A pull-down faucet's sprayhead has a plastic core that carries all the water. This part is the outside that the hand holds. Heights run down from the spout's mouth; y points to the controls.

- Spout above: 29 mm across. The shell parks against its dock at −0.8.
- Core: an 18 mm neck, then a shoulder at −2.8, 23.8 mm across; at most 25.2 mm across down to −91.7, then 26.8 mm.
- The core has two slots, 2.2 mm wide, at x ±3, from y −9.3 outward and from −2.8 to −5.3. Screwing on the hose twists the core with 2 N m while the hand holds the shell.
- A spray face, M30 × 1, screws in from below, ending near −102, and must hold shell and core together.
- Controls on the y side: a 13 mm button at −20.5, and a rocker whose 38 × 10.6 mm skirt is centred at −57.5 and tilts 8° each way.
- Hot water inside; bright finish; light enough for a weak return pull.

The shell holds no pressure, so it can be light and stay comfortable when the water is hot. Moulded ABS does that and takes bright chrome.

It starts at the spout's 29 mm, so the line runs on, and flares to 33 mm at the rim, which leaves 1.5 mm of wall outside the M30 thread. The bore widens from 24.4 to 26 mm toward the rim, so the core pin draws out downward. The thread is cut after moulding.

At the top, a 2 mm roof with an 18.3 mm hole rests on the core's shoulder. Tightening the spray face pulls the roof down on it, and no other screw is needed.

Two ribs, 2 mm thick, hang from the roof into the core's slots. At about 11 mm from the axis, 2 N m puts 90 N on each.

A 13.9 mm hole clears the button. A 41 × 11 mm slot gives the rocker's skirt room to tilt.

CAD program (CadQuery, mm):

```python
"""Head shell."""

import cadquery as cq

TUBE_D = 29
SEAM, HEAD_D, FLARE_Z, RIM_D, RIM_Z, HEAD_END = -0.8, 29.6, -89, 33, -93, -102
BUTTON_D = 13
BUTTON_Z = -20.5
ROCKER_Z = -57.5
SKIRT_L, SKIRT_W = 38, 10.6
SOCKET_WAIST = 18
SHELL_ROOF = -2.8
SHELL_BORES = (24.4, 26)
FACE_THREAD = 30
SKIRT_Y = 12

SHELL_ROOM = [(SOCKET_WAIST / 2 + 0.15, SEAM), (SOCKET_WAIST / 2 + 0.2, SHELL_ROOF), (SHELL_BORES[0] / 2, SHELL_ROOF), (SHELL_BORES[1] / 2, RIM_Z + 2),
              (FACE_THREAD / 2 - 0.6, RIM_Z), (FACE_THREAD / 2 - 0.5, HEAD_END)]
SHELL_TAP = RIM_Z - 1.6
KEY_Y, KEY_END, KEY_T, KEY_SPAN = -9.5, SHELL_ROOF - 2.5, 2, 6  # two ribs keep the core from turning while the hose is screwed on
threaded = True

shell = (
    cq.Workplane("XZ")
    .polyline([*SHELL_ROOM, (RIM_D / 2, HEAD_END), (RIM_D / 2, RIM_Z), (HEAD_D / 2, FLARE_Z - 2), (TUBE_D / 2, SEAM)])
    .close()
    .revolve(360, (0, 0, 0), (0, 1, 0))
)
# the flare, then the outer corners of the two ends
shell = shell.edges("%CIRCLE").edges(cq.selectors.RadiusNthSelector(-2)).fillet(5)
shell = shell.edges("<Z").edges(cq.selectors.RadiusNthSelector(-1)).fillet(0.5)
shell = shell.edges(">Z").edges(cq.selectors.RadiusNthSelector(-1)).fillet(0.4)

key_root = -SHELL_BORES[0] / 2 - 0.5
keys = (
    cq.Workplane("XY", origin=(0, (key_root + KEY_Y) / 2, KEY_END))
    .pushPoints([(-KEY_SPAN / 2, 0), (KEY_SPAN / 2, 0)])
    .rect(KEY_T, KEY_Y - key_root)
    .extrude(SHELL_ROOF - KEY_END)
)
shell = shell.union(keys)

windows = (
    cq.Workplane("ZX", origin=(0, SKIRT_Y - 3, 0))
    .moveTo(BUTTON_Z, 0)
    .circle(BUTTON_D / 2 + 0.45)  # clears the button's gate mark
    .moveTo(ROCKER_Z, 0)
    .slot2D(SKIRT_L + 3, SKIRT_W + 0.4)
    .extrude(8, taper=-1)
)
shell = shell.cut(windows)

if threaded:
    tap = cq.Workplane("XY", origin=(0, 0, HEAD_END)).circle(FACE_THREAD / 2).extrude(SHELL_TAP - HEAD_END)
    shell = shell.cut(tap)

result = shell
```
